Each wound core loop in an oil transformer is insulated from the steel round it and needs exactly one connection to earth. This piece makes it, from the core's turns to the steel pan below. Datum: the middle of the coil unit, z up, front at -y.

- The loop's outer leg spans x = 122.4 to 152.4. Its front, where the strip edges show, is at y = -70. Two turns can be parted there to take something thin.
- The pan's flange has its outer face at y = -76 and its upper edge at z = -90.
- An M5 screw with a 10 mm washer goes through the flange at x = 162, z = -103.
- A steel band passes round the leg from y = -59.5 to -40.5, at x = 153 to 154, and must not be touched.
- It carries only leakage current.
- Each unit has two loops, the second turned 180° about the vertical.
- Volume: 6,000 a year. It stays in hot oil for life.

The connection has to slip between two turns of core steel without forcing them apart, so it is thin: 0.5 mm copper, laser-cut, bent once and tinned. With only leakage current to carry, the section could be smaller still. The 15 mm width comes from the screw, whose 10 mm washer then bears fully round a 5.5 mm hole.

A tongue goes 30 mm into the middle of the leg and touches the turns on both sides over 30 × 15 = 450 mm².

The tongue sits at z = -77, so that its lower edge passes 5.5 mm above the pan's flange. The screw is lower, at z = -103. The strip therefore comes straight out of the core, bends flat into the plane of the flange's face, runs sideways and then down to the screw. That L is cut in the flat and needs no second bend. It also keeps the strip about 16 mm in front of the steel band.

Turned with its loop, the same piece fits both sides of a unit.

CAD program (build123d, mm):

```python
"""Core earth strip. Tucked between two turns of the outer leg and screwed to the lower pan, it is the loop's one earth. Its origin is the middle of the unit."""

from math import radians, sin, tan
from build123d import *

CLEARANCE = {3: 3.4, 4: 4.5, 5: 5.5, 6: 6.6, 8: 9}  # ISO 273 medium, by the screw's size
CORE_BUILD = 30
CORE_STRIP = 140
WINDOW_W = 92
PAN_T = 3
RIM_PACKER_T = 3
LEG_LINER_T = 0.8
CORE_EARTH_W, CORE_EARTH_T, CORE_EARTH_IN, CORE_EARTH_Z, CORE_EARTH_SCREW = 15, 0.5, 30, -77, (162, -103)
LOOP_W = WINDOW_W + 2 * CORE_BUILD
LOOP_X = (LOOP_W + LEG_LINER_T) / 2
PAN_SIDE = CORE_STRIP / 2 + RIM_PACKER_T + PAN_T
CORE_EARTH_X = LOOP_X + (LOOP_W - CORE_BUILD) / 2


def outline(points, plane=Plane.XY):
    """A closed outline through (u, v) or (u, v, corner radius)."""
    corners = []
    for before, point, after in zip([points[-1], *points], points, [*points[1:], points[0]]):
        here = Vector(point[:2])
        back, on = (Vector(before[:2]) - here).normalized(), (Vector(after[:2]) - here).normalized()
        radius, half = (point[2] if len(point) > 2 else 0), radians(back.get_angle(on)) / 2
        crown = here + (back + on).normalized() * (radius / sin(half) - radius) if radius else None
        corners.append((here + back * (radius / tan(half)), crown, here + on * (radius / tan(half))))
    with BuildSketch(plane) as sketch:
        with BuildLine():
            for (start, crown, end), following in zip(corners, [*corners[1:], corners[0]]):
                if crown is not None:
                    ThreePointArc(start, crown, end)
                if (following[0] - end).length > 1e-6:
                    Line(end, following[0])
        make_face()
    return sketch.sketch


def strip(points, thick, plane=Plane.XY):
    """The section of bent sheet along a middle line through (u, v) or (u, v, middle radius); bends are one thickness inside unless given."""
    spots = [Vector(p[:2]) for p in points]
    normals = [(b - a).normalized().rotate(Axis.Z, 90) for a, b in zip(spots, spots[1:])]
    sides = {1: [], -1: []}
    for point, spot, first, second in zip(points, spots, [normals[0], *normals], [*normals, normals[-1]]):
        turn = first.cross(second).Z
        radius = point[2] if len(point) > 2 else 1.5 * thick
        for side, edge in sides.items():
            at = spot + (first + second) * (side * thick / 2 / (1 + first.dot(second)))
            edge.append((at.X, at.Y, radius - side * thick / 2 * (1 if turn > 0 else -1) if abs(turn) > 1e-9 else 0))
    return outline(sides[1] + sides[-1][::-1], plane)


def discs(d, places, plane=Plane.XY):
    with BuildSketch(plane) as sketch:
        with Locations(*places):
            Circle(d / 2)
    return sketch.sketch


(x, z), y, half = CORE_EARTH_SCREW, -PAN_SIDE - CORE_EARTH_T / 2, CORE_EARTH_W / 2
face = Plane.XZ.offset(PAN_SIDE)
with BuildPart() as tab:
    extrude(strip([(CORE_EARTH_X, CORE_EARTH_IN - CORE_STRIP / 2), (CORE_EARTH_X, y), (x + half, y)], CORE_EARTH_T, Plane.XY.offset(CORE_EARTH_Z)), half, both=True)
    extrude(outline([(x - half, z - half, 3), (x + half, z - half, 3), (x + half, CORE_EARTH_Z), (x - half, CORE_EARTH_Z)], face), CORE_EARTH_T)
    extrude(discs(CLEARANCE[5], [CORE_EARTH_SCREW], face), CORE_EARTH_T, mode=Mode.SUBTRACT)

result = tab.part
```
